A free-running toy wheel needs an axle that is pushed in once and never comes out. Datum: the flat end of the leg that holds it.

The leg is ABS, with a hole of 2.95 mm, 11.5 mm deep. From 3 mm in it widens, to 3.1 mm at its end. The wheel's plastic hub starts 0.3 mm from the datum and ends 14.5 mm from it. Its bore is 3.2 mm at the outer end and 3.5 mm at the inner end. The wheel turns on the axle, is kept on by it, and needs about 0.3 mm of play at each end. Nothing may stand more than 20 mm out from the datum.

The tread meets the floor 10 mm from the datum and carries up to 60 N. A child may pull at the wheel with 90 N. The floors are indoors and sometimes damp. 100,000 a year.

Bending sizes the shank. The floor's 60 N acts 10 mm from the leg, which makes 600 N·mm. On a 3 mm pin that is 226 MPa, below the 300 MPa or so at which drawn wire of cold-heading steel yields.

The pin is 25 mm long under its head. Of this, 14.8 mm spans hub and play and 10.2 mm sits in the leg, short of the hole's end. That part is knurled to grip the plastic, as a plain 3 mm shank would be loose in the hole from 5.6 mm in. The knurl is rolled, with 32 straight ridges. It is drawn 3.12 mm across them and may measure 3.10 to 3.15 mm after plating: wider than the hole's 3.09 mm at the pin's tip, yet able to pass the hub's 3.2 mm bore. It starts 0.5 mm inside the leg, clear of the hub. Its grooves leave 2.86 mm of steel there, in which the floor's 60 N, now 10.5 mm away, makes 630 N·mm and 274 MPa, still below yield. Whether it holds the 90 N pull has to be tested.

The head is 5.5 mm across and 1.3 mm high, well over the hub's 3.2 mm bore. It needs about 4.2 mm of wire, or 1.4 diameters, so it can be upset in one blow. At this volume heading wastes less steel than turning the same pin from bar of the head's size. The tip is chamfered to find the hole, the head's edge is bevelled, and zinc plating keeps off rust.

The model, in build123d:

```python
"""Rear axle. Headed pin, knurled where it is pressed into the leg. z = 0 under the head."""

from build123d import *

AXLE_D, AXLE_L, AXLE_HEAD = 3, 25, 5.5
KNURL_D, KNURL_ROOT, KNURL_RIDGES, KNURL_AT = 3.12, 2.86, 32, 15.3  # across ridges (3.10 to 3.15 after plating) and grooves; it starts so far under the head


def spun(*profile, arc=360):
    """A closed outline of (radius, z) points turned about z; three points in a list are an arc."""
    with BuildPart() as turned:
        with BuildSketch(Plane.XZ):
            with BuildLine():
                ends = [(p[0], p[-1]) if isinstance(p, list) else (p, p) for p in profile]
                for p, (_, last), (first, _) in zip(profile, ends, ends[1:] + ends[:1]):
                    if isinstance(p, list):
                        ThreePointArc(*p)
                    if last != first:
                        Line(last, first)
            make_face()
        revolve(axis=Axis.Z, revolution_arc=arc)
    return turned.part


def axle_profile():
    r, ridge, head = AXLE_D / 2, KNURL_D / 2, AXLE_HEAD / 2
    return [(0, -AXLE_L), (r - 0.3, -AXLE_L), (ridge, 0.7 - AXLE_L), (ridge, -KNURL_AT), (r, -KNURL_AT), (r, 0), (head, 0), (head, 0.9), (head - 0.4, 1.3), (0, 1.3)]


with BuildPart() as axle:
    add(spun(*axle_profile()))
    with BuildSketch(Plane.XY.offset(-AXLE_L)):  # the knurl's grooves
        with PolarLocations(KNURL_D / 2, KNURL_RIDGES):
            RegularPolygon((KNURL_D - KNURL_ROOT) / 2, 4)
    extrude(amount=AXLE_L - KNURL_AT + 0.1, mode=Mode.SUBTRACT)  # they run out just past the ridges

result = axle.part
```
